Left cover over a drone's avionics. x runs aft, z up from the floor, y out from the centreline, in mm.

- Edges: nose cover at x = -133; battery lid along (x, z) = (22, 350), (-13, 411), (-9, 460); hull rim at z = 326.5 as far as x = -116, then rising 1 in 6; right-hand cover at y = 0. Foam in the roof seams is squeezed from 1.6 to 1.1; the nose cover and the battery lid are cut back by 1.1 for theirs.
- The frame inside reaches y = 57.8. M3 fixings at (x, z) = (-126, 413), (-126, 337) and (-17, 406).
- A 47 mm square lidar, centred on x = -113, y = 0, comes up through the roof. The foam round it is squeezed from 2.2 to 1.5.
- Sensors: 11 mm camera at (-108, 409) and 11 x 21 ranger at (-113, 343), both looking sideways; 19 mm camera at x = -43, y = 51, z = 443, looking up, aft and outward.
- Air must pass to a filter at x = -96 to -68, z = 346 to 406, and to the battery bay behind it.
- Rain and sun. 2,000 a year.

This is a light shell with many openings and no structural load, so I mould it in PC-ABS with a 2 mm wall. Plain PC-ABS fades and turns brittle in the sun, so the grade must be UV-stabilised. The side stands at y = 60, just clear of the frame, and the cheek round the air slots swells to 64.

The mould opens sideways. That forms the ranger's window, the screw holes and both air slots directly. The slots are 3.8 mm wide and broken by 1.6 mm bars, nine windows in front and six behind, so they stay stiff and keep large debris out.

The upper camera looks out at an angle that the main pull can't form. It gets its own fairing, with a hole cored from above by a slide and then drilled to size along the camera's axis. The side camera's seat is drilled too, with a notch that keys the camera upright.

The centre edge stops 0.55 mm short of the middle, which gives the foam its 1.1 mm between the two covers. The roof is notched 1.5 mm clear of the lidar.

The part in CadQuery (millimetres):

```python
"""Hood left. It lies at negative y: outward is -y here."""

import math
import cadquery as cq

DRAFT = 1
SEAM = 0.3  # gap between two covers
SEAL_GAP = 1.1
M3_CLEAR = 3.4
RIM_FRONT, RIM_PEAK = (-116, 326.5), (94, 361.3)  # x, z of the seam along the side, which runs down to the nose
BOND = 0.1
COVER_WALL, COVER_HALF, CHEEK_HALF, ROOF_HALF = 2, 60, 64, 45
ROOF = [(-180, 445.5, 428), (-130, 447, 430), (-80, 446, 425), (-25, 435, 412), (30, 419, 396)]
NOSE_SEAM = -133
CHEEK_FOOT = [(-145, 423), (-93, 416), (-77, 339), (9, 353), (-24, 411), (-24, 470), (-145, 470)]
CHEEK_FACE = [(-145, 429), (-88, 421), (-71, 357), (-7, 369), (-30, 410), (-30, 469), (-145, 469)]
CHEEK_SLOTS, CHEEK_SLOT, CHEEK_BAR = [((-75.5, 356), (-89, 417), 9), ((0, 364), (-23, 400), 6)], 3.8, 1.6  # foot, head and windows of each air slot; its width; bars
HOOD_SEAM = [(22, 350), (-13, 411), (-9, 460)]
HOOD_SCREWS = [(-126, 413), (-126, 337)]
HOOD_TIE = (-17, 406)
SIDE_CAMERA, SIDE_RANGER, RANGER = (-108, 409), (-113, 343), (11, 21)
LIDAR_X = -113
LIDAR_BODY = 47
CAMERA_D, CAMERA_BEZEL, CAMERA_KEY, BEZEL_SINK, CORNER_CAMERA_D = 11, 13, 2, 0.3, 19
FAIRING, FAIRING_RIM = (-61, 40, 418, 37, 21), (11, 6.2)  # round each roof camera: x, y, z and half axes of its foot, inside the hood; radius of its rim, depth under the camera's face
FAIRING_PIN, FAIRING_POCKET = (-47.5, 47.4, 11.5), (-53, 432.3, 14, 53.8)  # its cores: x, y, diameter; x, z, diameter, y of the floor
LIDAR_GAP = 1.5
SHELF_Z = 436
ROOF_CAMERA = cq.Plane(origin=(-43, -51, 443), xDir=(0.75, 0, -0.4), normal=(0.4, -0.5, 0.75))


def tan(degrees):
    return math.tan(math.radians(degrees))


def across(x):
    """The plane across the aircraft at x: its own x is y, its own y is up."""
    return cq.Workplane("YZ", origin=(x, 0, 0))


def lengthwise(y):
    """The upright plane at y, seen from the left."""
    return cq.Workplane("XZ", origin=(0, y, 0))


def outline(plane, corners):
    """A closed wire through corners (x, y) or (x, y, radius)."""
    points, ends = [cq.Vector(c[0], c[1], 0) for c in corners], []
    for k, corner in enumerate(corners):
        here, radius = points[k], corner[2] if len(corner) > 2 else 0
        if not radius:
            ends.append((here,))
            continue
        back, on = (points[k - 1] - here).normalized(), (points[(k + 1) % len(points)] - here).normalized()
        half = back.getAngle(on) / 2
        reach = radius / math.tan(half)
        middle = here + (back + on).normalized() * (radius / math.sin(half) - radius)
        ends.append((here + back * reach, middle, here + on * reach))
    path = plane.moveTo(ends[0][0].x, ends[0][0].y)
    for k, end in enumerate(ends):
        if k:
            path = path.lineTo(end[0].x, end[0].y)
        if len(end) == 3:
            path = path.threePointArc(end[1], end[2])
    return path.close()


def inset(corners, by):
    """The corners of an anticlockwise outline, moved in."""
    points, moved = [cq.Vector(c[0], c[1], 0) for c in corners], []
    for k, corner in enumerate(corners):
        before, after = (points[k] - points[k - 1]).normalized(), (points[(k + 1) % len(points)] - points[k]).normalized()
        new = points[k] + cq.Vector(0, 0, 1).cross(before + after) * (by / (1 + before.dot(after)))
        radius = corner[2] if len(corner) > 2 else 0
        moved.append((new.x, new.y, radius and max(radius - math.copysign(1, before.cross(after).z) * by, 0.4)))
    return moved


def oblong(x0, x1, y0, y1, radius=0):
    return [(x0, y0, radius), (x1, y0, radius), (x1, y1, radius), (x0, y1, radius)]


def centred(width, height, radius=0, x=0, y=0):
    return oblong(x - width / 2, x + width / 2, y - height / 2, y + height / 2, radius)


def both_halves(half):
    """A whole outline from its half at +x, listed upward."""
    return [*half, *((-c[0], *c[1:]) for c in reversed(half) if c[0])]


def tapered(y, corners, height, draft=DRAFT):
    """A prism that narrows by the draft as it leaves the upright plane at y; a positive height goes outward."""
    foot = outline(lengthwise(y), corners)
    head = outline(lengthwise(y - height), inset(corners, abs(height) * tan(draft)))
    return cq.Solid.makeLoft([foot.val(), head.val()], True)


def peg(at, direction, diameter, height, draft=DRAFT):
    """A round core pin that narrows by the draft along the direction."""
    return cq.Solid.makeCone(diameter / 2, diameter / 2 - height * tan(draft), height, cq.Vector(*at), cq.Vector(*direction))


def roof(rows, half, depth=0):
    """The crowned back of the aircraft, or the surface that deep under it."""
    sections = []
    for x, top, side in rows:
        corners = both_halves([(half, 260), (half, side, 22), (ROOF_HALF, top, 20), (0, top + ROOF_HALF * tan(1.5))])
        sections.append(outline(across(x), inset(corners, depth)).val())
    return cq.Solid.makeLoft(sections)


def hood_skin(depth=0):
    """The left half of the hood, before its edges are trimmed."""
    cheek = cq.Solid.makeLoft(
        [
            outline(lengthwise(depth - half), inset(corners, depth * 0.35)).val()
            for half, corners in ((COVER_HALF, CHEEK_FOOT), (CHEEK_HALF + 0.5, CHEEK_FACE))
        ],
        True,
    )
    return (
        outline(lengthwise(5), oblong(-150, 28, 300, 480))
        .extrude(COVER_HALF + 5 - depth)
        .union(cheek)
        .intersect(roof(ROOF, CHEEK_HALF, depth))
    )


def rim_z(x):
    (x0, z0), (x1, z1) = RIM_FRONT, RIM_PEAK
    return z0 + max(x - x0, 0) * (z1 - z0) / (x1 - x0)


def hood_edge():
    foot = HOOD_SEAM[0][0]
    return [*((x, rim_z(x) - SEAM) for x in (NOSE_SEAM, RIM_FRONT[0], foot)), *HOOD_SEAM[1:], (NOSE_SEAM, HOOD_SEAM[-1][1])]


def lidar_notch():
    reach, corner = LIDAR_BODY / 2 + LIDAR_GAP, 5 + LIDAR_GAP
    corners = [(-150, -reach), (LIDAR_X + reach - 0.15, -reach, corner), (LIDAR_X + reach + 0.15, 0), (-150, 0)]
    return outline(cq.Workplane("XY", origin=(0, 0, SHELF_Z)), corners).extrude(30)


def camera_fairing():
    (x, y, z, long, wide), (rim, deep) = FAIRING, FAIRING_RIM
    foot = cq.Workplane("XY", origin=(x, -y, z)).ellipse(long, wide)
    top = cq.Workplane(ROOF_CAMERA).workplane(offset=-deep).circle(rim)
    return cq.Solid.makeLoft([foot.val(), top.val()], True)


def fairing_pocket():
    x, z, mouth, floor = FAIRING_POCKET
    return peg((x, 20 - floor, z), (0, -1, 0), mouth, 20, 7)


def fairing_pin():
    """The moulded hole that the camera's seat is drilled from."""
    x, y, d = FAIRING_PIN
    return peg((x, -y, ROOF[0][1]), (0, 0, -1), d, 20)


def camera_seat():
    """Notch for a camera's key, its hole, and the cone that its bezel stops on."""
    x, z = SIDE_CAMERA
    start = -COVER_HALF - 3
    key = lengthwise(start).moveTo(x, z + CAMERA_D / 2).circle(CAMERA_KEY / 2).extrude(-9)
    hole = lengthwise(start).moveTo(x, z).circle((CAMERA_D + BOND) / 2).extrude(-11)
    radius, depth = (CAMERA_BEZEL + BOND) / 2, 3 + BEZEL_SINK - BOND / 2 / tan(59)
    bezel = (
        cq.Workplane("XY", origin=(x, start, z))
        .polyline([(0, 0), (radius, 0), (radius, depth), (0, depth + radius / tan(59))])
        .close()
        .revolve(360, (0, 0), (0, 1))
    )
    return [key, hole, bezel]


def hood_bores():
    return [cq.Workplane(ROOF_CAMERA).circle((CORNER_CAMERA_D + BOND) / 2).extrude(-24), *camera_seat()]


def barred(foot, head, count):
    """The windows between the bars of an air slot."""
    (x0, z0), (x1, z1) = foot, head
    pitch = (z1 - z0 + CHEEK_BAR) / count

    def corner(z, side):
        return (x0 + (z - z0) * (x1 - x0) / (z1 - z0) + side * CHEEK_SLOT / 2, z, 0.8)

    return [[corner(low, -1), corner(low, 1), corner(low + pitch - CHEEK_BAR, 1), corner(low + pitch - CHEEK_BAR, -1)] for low in (z0 + k * pitch for k in range(count))]


def hood_windows():
    """Air slots at both ends of the cheek, and the openings for sensors and screws."""
    wall = -CHEEK_HALF - 1
    deep = COVER_HALF - COVER_WALL - CHEEK_HALF - 2
    slots = [window for slot in CHEEK_SLOTS for window in barred(*slot)]
    cuts = [tapered(wall, slot, deep) for slot in (*slots, centred(RANGER[0] + 0.4, RANGER[1] + 0.4, 2.2, *SIDE_RANGER))]
    cuts += [lengthwise(-COVER_HALF - 1).moveTo(x, z).circle(M3_CLEAR / 2).extrude(-5) for x, z in (*HOOD_SCREWS, HOOD_TIE)]
    return cuts + [tapered(-COVER_HALF - 1, centred(12, 8, 3.8, x + 1.5, z), -1.6, 25) for x, z in HOOD_SCREWS]


def make_hood_left():
    hood = (
        hood_skin()
        .union(camera_fairing())
        .cut(hood_skin(COVER_WALL))
        .cut(fairing_pocket())
        .cut(fairing_pin())
        .intersect(tapered(-SEAL_GAP / 2, hood_edge(), CHEEK_HALF + 1, 0.6))
    )
    for tool in (*hood_windows(), lidar_notch(), *hood_bores()):
        hood = hood.cut(tool)
    return hood


result = make_hood_left()
```
